On a screwdriving head, two slides move up and down on a linear guide, each working against a coil spring around a post. The same post must suit both. It stands on a slide, in an M4 thread 8 mm deep or more; that seat is the datum. It passes through a 6.4 mm hole in a fixed bracket. On one slide the bracket's top is 88 mm above the seat at rest, and a washer and locknut on the post must land there as a stop. On the other, the spring pushes up on a wider washer under the same kind of nut with up to 33 N. Strokes are 20 and 25 mm, repeated with every screw. The springs are 7 and 8.8 mm inside. Yearly need: 600.

The stop fixes the distance between shoulders at 88 mm. The guide takes the side loads, so the post only has to pull and to survive rubbing by the spring and the edge of the hole.

A diameter of 6 mm leaves 0.2 mm all round in the bracket and 0.5 mm in the tighter spring. Each end is an M4 stud, 8 mm long. In the shallower thread it ends flush, and at the top it takes washer and locknut. A relief 3 mm across and 1.3 mm long lets each shoulder seat fully. It is the weakest section, yet 33 N / 7.1 mm² is only 4.7 MPa.

Wear therefore decides the material: ground 420 stainless bar, with the studs turned and the whole post hardened to 48 HRC. Both ends are alike, so it cannot be fitted upside down.

The part in CadQuery (millimetres):

```python
"""Float post."""

import cadquery as cq

POST_L = 88


def turned(points):
    """A body of revolution about z from (radius, z) corners."""
    return cq.Workplane("XZ").polyline(points).close().revolve(360, (0, 0), (0, 1))


POST_END = [(3, 0), (1.5, 0), (1.5, 1.3), (2, 1.3), (2, 7.5), (1.5, 8), (0, 8)]  # an M4 stud with its relief

result = turned([*[(r, -z) for r, z in reversed(POST_END)], *[(r, POST_L + z) for r, z in POST_END]])
```
